At the lower end of a moving air pipe, this piece guides it along a fixed inner pipe and keeps the vacuum in.

Requirements
- Moving pipe: 45 mm outside diameter, ends square, joined airtight to this piece.
- Fixed pipe: 38 mm stainless steel, polished, running right through.
- Stroke 830 mm, a few times a day, at 55 mm/s; up to 600 mbar of vacuum inside.
- Room, from the pipe's axis: an actuator tube of 45 mm diameter stands 52 mm away, and a column wall 31 mm away. Neither may be touched.
- The two pipes may be slightly out of line, and the seal must not be what carries them.
- No access once the column is assembled.
- 60 a year.

Since nobody can reach it later, the bush must run on the polished pipe without seizing even when little grease is left. Phosphor bronze does that. The guide is 30 mm long with a 38.4 mm bore, so metal takes the side load with 0.2 mm of play all round, and the seal only seals.

A groove of 43.2 mm diameter, 4 mm wide, holds a 3 mm O-ring. Over the 38 mm pipe it has 2.6 mm of room, which squeezes it by 13 %. Above the guide, a 45.3 mm socket, 25 mm deep, takes the moving pipe with a gap for adhesive.

The outside is 54 mm. That leaves 2.5 mm to the actuator tube and still 4.35 mm of wall round the socket. Socket, guide and groove are turned from hollow bar in one chucking, so they are in line. A 1 mm chamfer leads the fixed pipe in.

The model, in CadQuery:

```python
"""Seal bush."""

import cadquery as cq

PIPE_D = 38
PIPE_PLAY = 0.3
SLIDE_PIPE_D = 45
BUSH_D, BUSH_GUIDE, BUSH_SOCKET, BUSH_GROOVE = 54, 30, 25, (43.2, 13, 17)

bore, socket, top, (groove, low, high) = PIPE_D + 0.4, SLIDE_PIPE_D + PIPE_PLAY, BUSH_GUIDE + BUSH_SOCKET, BUSH_GROOVE

result = (
    cq.Workplane("XZ")
    .polyline([
        (bore / 2, 1),
        (bore / 2 + 1, 0),
        (BUSH_D / 2 - 0.5, 0),
        (BUSH_D / 2, 0.5),
        (BUSH_D / 2, top - 0.5),
        (BUSH_D / 2 - 0.5, top),
        (socket / 2 + 1, top),
        (socket / 2, top - 1),
        (socket / 2, BUSH_GUIDE),
        (bore / 2, BUSH_GUIDE),
        (bore / 2, high),
        (groove / 2, high),
        (groove / 2, low),
        (bore / 2, low),
    ])
    .close()
    .revolve(360, (0, 0, 0), (0, 1, 0))
)
```
